A folding drone arm needs a click at both ends of its travel. This pin rides in the arm and is pushed up against ramps in the fixed deck.

Datum: hinge axis, z above ground, mm. The pin's bore in the arm stands 6.5 from the hinge, 5.8 across, and ends at z 32.8 under a roof 1.0 thick. A slot through that roof measures 2.95 along the radius and 2.75 across. The deck's underside is at z 34; its notches have 35° flanks on radial lines and a roof at z 35. The spring is 3.4 outside, stands on z 24.6, gives 18.5 N at 6.7 long and gains 9.7 N per mm.

The motor twists the arm toward folding with up to 13 mN m, which must not move it. A hand should release it at about 0.15 N m. The hinge is greased. Make 240,000 a year.

A ridge that stands partway up a flank keeps pushing the arm home, where a ball in a dimple would leave play. The ridge's tip is at z 34.5, halfway into the notch, with flanks of 35° to match. They run along the hinge's radii, so they bear over the full width of the nose.

With a friction angle of 9°, the hold is 18.5 x tan 26° x 6.5 = 59 N mm, or about 0.05 N m after friction in the guide. That is almost four times the motor's twist. To let go, the pin sinks 0.5 mm, the spring reaches 23.3 N, and 23.3 x tan 44° x 6.5 gives 146 N mm, about 0.15 N m.

The nose, 2.8 x 2.6 mm, fits the slot and cannot turn. The 5.6 mm body cannot follow it, so the pin stays in the arm. Its shoulder lies 0.5 mm below the roof, which lets the pin rise as parts wear. A pocket from below takes the spring and leaves walls of about 1 mm.

Acetal slides well on the deck. Injection moulding forms it in a straight-opening mould.

The part in FreeCAD (millimetres):

```python
"""Detent pin."""

import math
import FreeCAD as App
import Part
from FreeCAD import Vector

WALL = 1.0
PIN_DRAFT = 0.6  # on posts, ribs and cores
PLAY = 0.2
SEAM_Z = 34  # between lower shell and deck
ARM_TOP = SEAM_Z - PLAY
DETENT_R, DETENT_RISE, DETENT_ANGLE, DETENT_SPARE = 6.5, 0.5, 35, 0.5  # spare: how much further it can rise to take up play and wear
DETENT_D = 5.6
DETENT_Z = 25.8
NOSE_L = 2.8
NOSE_W = 2.6
NOSE_FLAT = 0.6
DETENT_TOP, DETENT_SHOULDER = SEAM_Z + DETENT_RISE, ARM_TOP - WALL - DETENT_SPARE
SPRING_D = 3.4


def slope(angle):
    return math.tan(math.radians(angle))


def pin(at, d, foot, tip, draft=PIN_DRAFT):
    """A round post or core of diameter d at foot, narrowing toward tip."""
    height = abs(tip - foot)
    return Part.makeCone(d / 2, d / 2 - height * slope(draft), height, Vector(*at, foot), Vector(0, 0, tip - foot))


def cam(profile, inner, outer):
    """A face cam about a hinge: the profile (y, z) holds at the detent's radius, and runs along radial lines."""
    wires = [Part.makePolygon([Vector(x, y * x / DETENT_R, z) for y, z in profile + profile[:1]]) for x in (inner, outer)]
    return Part.makeLoft(wires, True, True)


def detent_flank(z):
    """Half the width of the detent's ridge at that height."""
    return NOSE_FLAT / 2 + (DETENT_TOP - z) / slope(DETENT_ANGLE)


def make_detent_pin():
    """Drawn where it stands in an arm. Greased, it lets go at about 0.15 N m."""
    low = DETENT_SHOULDER - WALL
    ridge = cam([(-detent_flank(low), low), (detent_flank(low), low), (NOSE_FLAT / 2, DETENT_TOP), (-NOSE_FLAT / 2, DETENT_TOP)], DETENT_R - 2, DETENT_R + 2)
    foot = DETENT_SHOULDER - 0.1
    block = Part.makeBox(NOSE_L, NOSE_W, DETENT_TOP + 1 - foot, Vector(DETENT_R - NOSE_L / 2, -NOSE_W / 2, foot))
    block = block.makeFillet(0.4, [e for e in block.Edges if e.BoundBox.ZLength > 1])
    nose = ridge.common(block)

    cup = pin((DETENT_R, 0), DETENT_D, DETENT_Z, DETENT_SHOULDER, 1)
    cup = cup.makeChamfer(0.3, [e for e in cup.Edges if e.CenterOfMass.z > DETENT_SHOULDER - 0.01])
    cup = cup.cut(pin((DETENT_R, 0), SPRING_D + PLAY / 2, low, DETENT_Z, -PIN_DRAFT))
    return cup.fuse(nose).removeSplitter()


result = make_detent_pin()
Part.show(result)
```
